Trade-show stands need an electrically dead wafer that passes for a finished one. It shares its holder with real production wafers.

- SEMI M1 sizes: 200 ±0.2 mm across, 0.725 ±0.02 mm thick, one 90° notch 1.0 to 1.25 mm deep.
- It stands on edge in a 200.8 mm pocket, notch down. A 90° key, 0.9 mm high with a 0.9 mm tip radius, rises into the notch and must not carry the weight.
- A soft ring presses the outermost 1.3 mm of the face with about 30 N in all, against a flat floor.
- Gold dies and a thin film go on the face later. The dies need it flat out to a radius of 98.5 mm, the film to 99.5 mm. At the notch there are no dies, and the film stops at 98.5 mm.
- Staff lift it by the rim with gloved fingers, so it must not chip or cut.
- 200 a year.

Only silicon looks like silicon beside a real wafer, so this is a slice sawn from a single crystal, lapped to 0.725 mm and polished. It weighs about 53 g.

The rim is where handling does its damage. A form wheel grinds a 22° bevel, 0.5 mm wide, on both faces and rounds the corners to 0.2 mm. The face stays flat to a radius of 99.5 mm, outside the dies, and to 98.5 mm at the notch, where there are none.

The same bevel runs through the notch. At 1.0 mm deep, the notch clears the 0.9 mm key by 0.1 mm, so the weight rests on the rim either side. Its root has a 0.9 mm radius to match the key's tip, and the mouth corners are rounded by the same amount, because a sharp corner in silicon starts cracks. Nothing is cut into the face, for the same reason.

CAD program (CadQuery, mm):

```python
"""Wafer. Face on z = 0; stock is what lapping takes off each side."""

import math
import cadquery as cq

WAFER_D = 200
WAFER_T = 0.725
EDGE_W, EDGE_ANGLE, RIM_R = 0.5, 22, 0.2  # the same bevel on both faces
NOTCH_DEPTH, NOTCH_R = 1, 0.9  # 90 degree vee


def notched_disc(d, depth=NOTCH_DEPTH):
    """A disc with a rounded 90 degree notch toward -y."""
    apex = depth + NOTCH_R * (math.sqrt(2) - 1)
    notch = cq.selectors.BoxSelector(
        (-2 * apex, -d / 2 - apex, -1), (2 * apex, -d / 2 + 2 * apex, 1)
    )
    return (
        cq.Sketch()
        .circle(d / 2)
        .push([(0, -d / 2 - apex)])
        .regularPolygon(2 * apex, 4, mode="s")
        .reset()
        .clean()
        .vertices(notch)
        .fillet(NOTCH_R)
        .reset()
    )


stock = 0

outline, bevel = notched_disc(WAFER_D), math.tan(math.radians(EDGE_ANGLE))
wafer = (
    cq.Workplane("XY", origin=(0, 0, -WAFER_T - stock))
    .placeSketch(outline)
    .extrude(WAFER_T + 2 * stock)
    .faces("|Z")
    .edges()
    .chamfer(EDGE_W * bevel + stock, EDGE_W + stock / bevel)
    .faces("%CYLINDER")
    .edges("%CIRCLE")
    .fillet(RIM_R)
)

result = wafer
```
